The load platform of a warehouse robot carries totes of 400 x 300 or 600 x 400 mm, up to 100 kg, and comes off whenever the battery is changed.

Datum: platform centre, level of the post tops.
- Four steel posts with M8 threads at (±270, ±222) mm
- Six rubber pads at the same level, at (±270, 0) and (±90, ±222)
- It lies in a well of 624 x 524 mm, corners R37, whose rim is 10 mm above the datum
- A 3 mm rubber mat, with an 18 mm hole over each post's thread, is bonded on top; the finished surface must not lie below the rim
- The battery's handle ends 10.5 mm below the datum
- There is no gap for fingers round the edge
- 200 a year; spills happen

A flat plate does the whole job, so it is cut by laser from 6061-T6, which doesn't rust under spills and keeps the piece to 7 kg.

Thickness follows from rim and sag. At 8 mm, plate and mat reach 11 mm, 1 mm above the rim. A 100 kg tote covering 300 mm of the 444 mm span bends a 400 mm wide strip with 72 N m, which gives 17 MPa and a sag of about 1.2 mm. A 4 mm plate would sag eight times as much and use up nearly all the room over the battery's handle.

The outline, 620 x 520 mm with R35 corners, leaves 2 mm all round. Four countersunk M8 screws go into the posts, with their heads flush under the mat's level.

Fingers can't get under the edge, so two M8 threads near the ends, opposite each other about the centre, take two of the deck's own screws as lifting knobs. The mat has a 12 mm hole over each. At all other times an M8 x 8 set screw plugs each thread, or spills would run through it into the robot.

The laser leaves sharp edges, and hands hold the plate at every battery change, so its outer edges are broken by 0.4 mm on both faces.

CAD program (build123d, mm):

```python
"""Deck. z = 0 is its top face; the brief's datum, the level of the post tops, is its underside at z = -8."""

from build123d import *

MAT_L = 620
MAT_W = 520
MAT_R = 35
DECK_T = 8
EDGE_BREAK = 0.4  # round both faces, where hands hold the plate
LIFT_HOLES = [(-258, 42), (258, -42)]
POST_X, POST_Y = 270, 222
CLEAR = {3: 3.4, 4: 4.5, 5: 5.5, 6: 6.6, 8: 9}  # ISO 273, medium
SUNK_HEAD = 2.24


def grid(pitch, at=(0, 0)):
    """The corners of a rectangle of holes, or its two ends if one pitch is 0."""
    return sorted({(at[0] + i * pitch[0] / 2, at[1] + k * pitch[1] / 2) for i in (-1, 1) for k in (-1, 1)})


POSTS = grid((2 * POST_X, 2 * POST_Y))

with BuildPart() as deck:
    with BuildSketch():
        RectangleRounded(MAT_L, MAT_W, MAT_R)
    extrude(amount=-DECK_T)
    chamfer(deck.faces().filter_by(Plane.XY).edges(), EDGE_BREAK)
    with Locations(*POSTS):
        CounterSinkHole(CLEAR[8] / 2, 8 * SUNK_HEAD / 2, counter_sink_angle=90)
    with Locations(*LIFT_HOLES):
        Hole(8 / 2)  # M8

result = deck.part
```
